The pan is the frame of a four-drive tray that hangs in a 2U server; it may weigh 0.8 kg, and 20,000 are needed a year. Measure from the floor's top, the centre line and the front drive pins, y rearward. Chassis walls stand at x ±220, with studs, 13 mm long in y, whose tops are at z 24 and tips at x ±214.5, centred at y −8, 57, 98 (right) and 16, 59, 106 (left). Handles pivot on the front and rear at x ±204, z 18, lift 115 N together and must stop 3° past upright. A 424 × 23 mm board with its film fills y 133.25 to 135.9 and takes 40 N either way at x −140, −33, 74 and 181; cable headers on its back reach down to z 10.7. Spring barbs, 10.6 mm either side of x ±53.5 and ±160.5, need a catch above z 18.5 at y −30 to −31.

Studs, pivots, board and catches all need places fixed to one another, so I fold them from one blank of galvanised DX51D. At 1 mm it weighs about 0.7 kg; 1.5 mm would pass the limit. It is pierced, embossed and blanked from coil before folding.

The end walls have slots, open below, that drop over the studs. The strap above each is embossed 1.3 mm outward to stiffen it and still clears the chassis by 1.95 mm. The slots differ left and right, so the tray cannot go in reversed.

The rear wall stands 3 mm behind the board's film. Embosses fill that gap and take the plugging force, while floor bridges 1.2 mm high stop the board when a drive is pulled. This wall is also a beam, so it dips only just below each header. The front wall's notches widen below z 19.6, which leaves a corner over each barb. Tabs folded out beside the pivots stop the handles.

CAD program (build123d, mm):

```python
"""Pan."""

from build123d import *

HOLE_PITCH = 101.6
PLUG_X = 20.68
PLUG_Y = HOLE_PITCH + 23.6
PITCH, FIN_T = 107, 3.5  # a drive of 101.85 still slides between two guides
BAYS = [PITCH * (i - 1.5) for i in range(4)]
DIVIDERS = [-PITCH, 0, PITCH]
SIDES = (-1, 1)
FILM = 0.25
RIVET_HOLE = 2.1
KEY_X = -5.08
MATED_H = 8.45
OVERTRAVEL = 0.4
BOARD_Y, BOARD_T = PLUG_Y + MATED_H - OVERTRAVEL, 2.4
BACK_Y = BOARD_Y + BOARD_T
T, R = 1, 1
STANDOFFS, STANDOFF_Z, STANDOFF_L, STANDOFF_W, STANDOFF_H = [-139, -24, 43, 183], 11, 6, 3, 3
END_X, END_H, END_Y0, END_Y1 = 2 * PITCH + FIN_T / 2, 30.5, -21.5, 132.5
NEAR_Y, FAR_Y, WALL_X, NEAR_H, NOTCH_Z, FAR_H = -30, BACK_Y + FILM + STANDOFF_H, 211, 22.3, 14, 20
NEAR_TABS = [(-5.4, 3.6, 90), (0, 4.8, 60), (5.4, 3.6, 90)]  # x, width, angle
EAR_H, EAR_HOLE_Z, STOP_H, STOP_L = 33, 29, 6, 4.5
STOP_R, STOP_Z0, STOP_ROOT_L = 0.8, 22, 2.3  # the stop's root runs further down than its tab
STUD_SLOTS = {-1: [(9, 24), (42, 77), (97, 116)], 1: [(-15.5, 0), (40, 74), (90, 106)]}  # unlike, so the tray is keyed
SLOT_H, STRAP_W, STRAP_H = 24, 2.2, 1.3
STRAP_Z = (SLOT_H + END_H) / 2
VENT = 4
VENT_DX = 9
VENT_DY = 6
VENT_Y = 7
VENT_COLUMNS = 9
VENT_ROWS = 16
VENT_FIELDS = BAYS[:3] + [BAYS[3] - 2]
BAND_Y, BAND_W = 52, 20  # solid floor under the carriers' bridges
RIB_Y, RIB_L, RIB_W, RIB_R, RIB_H = 116.3, 82, 14, 6, 1.5
FLOOR_HOLES = [(-62, 116, 4.5), (62, 116, 4.5), (-189, 129, 5), (152, 129, 5)]
FLOOR_PIPS, PIP_H = [(-168, 130, 4), (31, 130, 4), (165, 94, 3)], 0.5
WALL_PIPS, WALL_PIP_D = [(130.5, 24), (136, 24)], 2.5
BOARD_STOP_L, BOARD_STOP_W, BOARD_STOP_H = 7, 3, 1.2  # under each receptacle's key, clear of its tails
DETENT_X, DETENT_Z, DETENT_D, DETENT_H = 152, 15, 1.6, 0.95  # a dimple that holds the folded handle
TONGUE_X0, TONGUE_X1, TONGUE_W, TONGUE_SLIT = DETENT_X - 3.5, 175, 8, 1.2  # the dimple's spring
KEEPER_Z = 19.6
CATCH_X = 10.6
BAFFLE_X = 200.5
PEGS = [(-187, 10), (-187, 97), (184, 97), (193, 10), (BAYS[1], BAND_Y), (BAYS[2], BAND_Y)]
PEG_D = 3.5
PEG_HEAD_D = 5.5
PEG_HOLE = PEG_D + 0.4
HANDLE_Z = 30
PIVOT_X, PIVOT_Z, LEG_HALF = 204, 18, 9
TAIL_D = 3
FOOT_W = 9
DIVIDER_RIVETS = [(-5.5, 10), (-5.5, 83), (5.5, 115.5)]
GUIDE_RIVETS = [32, 122]
GUIDE_RIVET_Z = 10
BOARD_PLAY = 0.3
RECEPTACLES = [x + PLUG_X for x in BAYS]
BOARD_STOPS = [(x + KEY_X, BOARD_Y - BOARD_PLAY - BOARD_STOP_W / 2) for x in RECEPTACLES]
DATA_Z = 16.8
POWER_AT = (77, 17)
SIGNAL_AT = (-42, 19.2)
DATA_SIZE, POWER_SIZE, SIGNAL_SIZE = (13.4, 12.2), (13.2, 7.4), (18.7, 6.3)
LATCH_X = 98
LATCH_RIVET_X = 9
LATCH_RIVET_Z = 4.5


def outline(*corners, r=0.6):
    """A face from corners (x, y) or (x, y, radius)."""
    with BuildSketch() as face:
        Polygon(*[c[:2] for c in corners], align=None)
        for x, y, radius in [(*c, r)[:3] for c in corners]:
            if radius:
                fillet(min(face.vertices(), key=lambda v: abs(v.X - x) + abs(v.Y - y)), radius)
    return face.sketch


def span(x0, x1, y0, y1, r=0):
    return outline((x0, y0), (x1, y0), (x1, y1), (x0, y1), r=r)


def mirrored(corners):
    """The corners of a right half, then those of the left half."""
    return corners + [(-c[0], *c[1:]) for c in reversed(corners)]


def front(y):
    """Sketch plane (x, z) at y; it extrudes toward the viewer."""
    return Plane.XZ.offset(-y)


def bend(at, ahead, toward, length, t=T, r=R, angle=90, tab=0):
    """Adds a bend to the sheet edge whose middle is at, and a plain tab of that reach beyond it."""
    hinge = Vector(ahead).cross(Vector(toward))
    axis = Axis(Vector(at) + Vector(toward) * (r + t / 2), hinge)
    revolve(Face.make_rect(length, t, Plane(at, hinge, ahead)), axis, angle)
    if tab:
        flat = outline(*mirrored([(length / 2, 0, 0), (length / 2, tab)]), r=t)
        extrude((Plane(at, hinge, toward).offset(-t / 2) * flat).rotate(axis, angle), t)


def disc(d):
    return Face(Wire.make_circle(d / 2))


def form(bases, h, taper, t=T):
    """Pushes these faces out of the sheet that they lie on."""
    for sunk, mode in ((0, Mode.ADD), (t, Mode.SUBTRACT)):
        extrude([Pos(-sunk * base.normal_at()) * base for base in bases], h, taper=taper, mode=mode)


def emboss(places, width, r, h, t=T):
    """An emboss for each (plane, length); the sizes are its top's."""
    form([plane * span(-length / 2 - h, length / 2 + h, -width / 2 - h, width / 2 + h, r + h).face() for plane, length in places], h, 45, t)


def vents():
    """Middles of the floor's vents; pegs, a pip and the part number's field stay solid."""
    grid = [(x + VENT_DX * (i - VENT_COLUMNS // 2), VENT_Y + VENT_DY * j)
            for x in VENT_FIELDS for i in range(VENT_COLUMNS) for j in range(VENT_ROWS)]
    solid = PEGS + [FLOOR_PIPS[2][:2]] + [(BAYS[2] - VENT_DX * i, 16) for i in range(1, 5)]
    return [(x, y) for x, y in grid if abs(y - BAND_Y) > BAND_W / 2 and all(abs(x - u) > 5.5 or abs(y - v) > 4 for u, v in solid)]


def floor_holes(vent_r=0):
    """Vents, and holes for the baffle's pegs and the dividers' rivets."""
    vent = span(-VENT / 2, VENT / 2, -VENT / 2, VENT / 2, vent_r).wire()  # punched with corners of radius 0.4, drawn square
    rivet, peg_hole = disc(RIVET_HOLE).wire(), disc(PEG_HOLE).wire()
    with BuildSketch() as slot:  # the baffle's ends move by 1 against the pan between -40 and 65 C
        SlotOverall(PEG_HEAD_D, PEG_HOLE)
    return ([Pos(p) * vent for p in vents()] + [Pos(x, y) * (peg_hole if abs(x) < PITCH else slot.wire()) for x, y in PEGS]
            + [Pos(x + u, y) * rivet for x in DIVIDERS for u, y in DIVIDER_RIVETS])


def tongue_slit(side):
    half = [(TONGUE_X1, TONGUE_W / 2, 0.5), (TONGUE_X0, TONGUE_W / 2, 1)]
    outer = [(TONGUE_X0 - TONGUE_SLIT, TONGUE_W / 2 + TONGUE_SLIT, 2), (TONGUE_X1, TONGUE_W / 2 + TONGUE_SLIT, 0.5)]
    corners = half + [(x, -z, r) for x, z, r in half[::-1] + outer[::-1]] + outer
    return outline(*[(side * x, DETENT_Z + z, r) for x, z, r in corners])


def folded_pan():
    """The pan's outline and bends, before its forms and vents."""
    stop_x = PIVOT_X + LEG_HALF - STOP_R
    ear = [(WALL_X, R, 0), (WALL_X, STOP_Z0), (stop_x, STOP_Z0, 0), (stop_x, EAR_H, 0), (198, EAR_H, 2)]
    keeper = lambda x: [(x + CATCH_X - 1.5, NEAR_H), (x + CATCH_X - 1.5, KEEPER_Z), (x + CATCH_X + 1.8, KEEPER_Z), (x + CATCH_X + 1.8, NOTCH_Z, 2)]
    notch = lambda x: keeper(x) + [(2 * x - u, *c) for u, *c in reversed(keeper(x))]
    rest = lambda z0, top, z1: [(144, z0), (144, top), (126, top), (126, z1)]  # the folded handle lies on it
    near = mirrored(ear + [(191, NEAR_H, 2)] + notch(BAYS[3]) + rest(NEAR_H, HANDLE_Z, NEAR_H) + notch(BAYS[2]))
    far = mirrored(ear + [(193, 25.5, 2)] + rest(25.5, HANDLE_Z - 0.1, FAR_H))
    # the far wall is a beam across the tray, so it dips only just under each header
    data, power, signal = [z - size[1] / 2 - 0.3 for z, size in ((DATA_Z, DATA_SIZE), (POWER_AT[1], POWER_SIZE), (SIGNAL_AT[1], SIGNAL_SIZE))]
    far[len(far) // 2:len(far) // 2] = [
        (86, FAR_H), (86, power, 2), (68.5, power), (67.5, data, 1.2), (51.5, data, 2), (51.5, FAR_H), (38, FAR_H), (35, 21.5, 3), (-6, 21.5, 3),
        (-9, FAR_H), (-31.5, FAR_H), (-31.5, signal, 1.5), (-52.5, signal, 1.5), (-52.5, 21.5, 3), (-70.5, 21.5, 3), (-70.5, data, 2),
        (-86.5, data, 2), (-86.5, FAR_H)]
    with BuildPart() as pan:
        floor = mirrored([(WALL_X, NEAR_Y + R, 0), (WALL_X, END_Y0), (END_X - R, END_Y0, 0),
                          (END_X - R, END_Y1, 0), (WALL_X, END_Y1), (WALL_X, FAR_Y - R, 0)])
        extrude(outline(*floor), -T)
        for wall, y, out in ((near, NEAR_Y, -1), (far, FAR_Y, 1)):
            bend((0, y - out * R, -T / 2), (0, out, 0), (0, 0, 1), 2 * WALL_X)
            with BuildSketch(front(y)):
                add(outline(*wall))
                for s in SIDES:
                    with Locations((s * PIVOT_X, PIVOT_Z), (s * PIVOT_X, EAR_HOLE_Z)):
                        Circle(TAIL_D / 2 + 0.05, mode=Mode.SUBTRACT)
                    if wall is far:
                        with Locations([(s * LATCH_X + k * LATCH_RIVET_X, LATCH_RIVET_Z) for k in SIDES]):
                            Circle(RIVET_HOLE / 2, mode=Mode.SUBTRACT)
                        add(tongue_slit(s), mode=Mode.SUBTRACT)
            extrude(amount=-out * T)
            for s in SIDES:  # tabs that stop the raised handle
                bend((s * stop_x, y + out * T / 2, (STOP_Z0 + EAR_H) / 2), (s, 0, 0), (0, out, 0), EAR_H - STOP_Z0, r=STOP_R)
                y0, y1, y2 = [y + out * (T + reach) for reach in (STOP_R, STOP_ROOT_L, STOP_L)]
                tab = outline((y0, STOP_Z0, 0), (y1, STOP_Z0), (y1, EAR_H - STOP_H), (y2, EAR_H - STOP_H, 1), (y2, EAR_H, 1), (y0, EAR_H, 0))
                extrude(Plane.YZ.offset(s * (PIVOT_X + LEG_HALF)) * tab, s * T)
        for x, width, angle in NEAR_TABS:
            bend((x, NEAR_Y - T / 2, NEAR_H), (0, 0, 1), (0, 1, 0), width, angle=angle, tab=3)
        for s in SIDES:
            bend((s * (END_X - R), (END_Y0 + END_Y1) / 2, -T / 2), (s, 0, 0), (0, 0, 1), END_Y1 - END_Y0)
            with BuildSketch(Plane.YZ.offset(s * END_X)):
                add(outline((END_Y0, R, 0), (END_Y1, R, 0), (END_Y1, 19), (FAR_Y - 0.5, 19), (FAR_Y - 0.5, END_H), (END_Y0, END_H), r=1))
                with Locations([(y, GUIDE_RIVET_Z) for y in GUIDE_RIVETS]):
                    Circle(RIVET_HOLE / 2, mode=Mode.SUBTRACT)
            extrude(amount=s * T)
            slots = [Plane.YZ.offset(s * (END_X - R - T)) * span(y0, y1, -3, SLOT_H, 0.6).face() for y0, y1 in STUD_SLOTS[s]]
            extrude(slots, s * 4, mode=Mode.SUBTRACT)  # open below, for the studs in the server's walls
    return pan.part


with BuildPart() as pan:
    add(folded_pan())
    emboss([(Plane((x, RIB_Y, 0)), RIB_L) for x in BAYS], RIB_W, RIB_R, RIB_H)
    emboss([(Plane((x, FAR_Y, STANDOFF_Z), (1, 0, 0), (0, -1, 0)), STANDOFF_L) for x in STANDOFFS], STANDOFF_W, 1, STANDOFF_H)  # back the board
    # the strap over each slot rests on its stud; it stands out between flat rims
    emboss([(Plane((s * (END_X + T), (y0 + y1) / 2, STRAP_Z), (0, 1, 0), (s, 0, 0)), y1 - y0 - 2 * STRAP_H)
            for s in SIDES for y0, y1 in STUD_SLOTS[s]], STRAP_W, 1, STRAP_H)
    form([Pos(x, y) * disc(d) for x, y, d in FLOOR_PIPS]
         + [Plane((s * END_X, y, z), z_dir=(-s, 0, 0)) * disc(WALL_PIP_D) for s in SIDES for y, z in WALL_PIPS], PIP_H, 0)
    form([Plane((s * DETENT_X, FAR_Y + T, DETENT_Z), z_dir=(0, 1, 0)) * disc(DETENT_D + 2 * DETENT_H) for s in SIDES], DETENT_H, 45)
    hump = outline(*mirrored([(BOARD_STOP_L / 2, 0), (BOARD_STOP_L / 2 - BOARD_STOP_H, BOARD_STOP_H)]), r=0).face()
    for sunk, mode in ((0, Mode.ADD), (T, Mode.SUBTRACT)):  # bridges that take the unplugging force
        extrude([front(y) * Pos(x, -sunk) * hump for x, y in BOARD_STOPS], BOARD_STOP_W / 2, both=True, mode=mode)
    with BuildSketch():
        for x, y, d in FLOOR_HOLES:
            with Locations((x, y)):
                Circle(d / 2)
    extrude(amount=2, both=True, mode=Mode.SUBTRACT)
    y0, y1 = VENT_Y - VENT, VENT_Y + VENT_DY * VENT_ROWS
    field = span(-BAFFLE_X, BAFFLE_X, y0, y1) + [span(x - FOOT_W, x + FOOT_W, y1, RIB_Y + 5) for x in DIVIDERS]
    field = (field - [Pos(x, y) * disc(d + 0.6) for x, y, d in FLOOR_PIPS]).face()
    extrude(field, T, dir=(0, 0, -1), mode=Mode.SUBTRACT)

result = pan.part + Solid.extrude(Face(field.outer_wire(), field.inner_wires() + floor_holes()), (0, 0, -T))
```
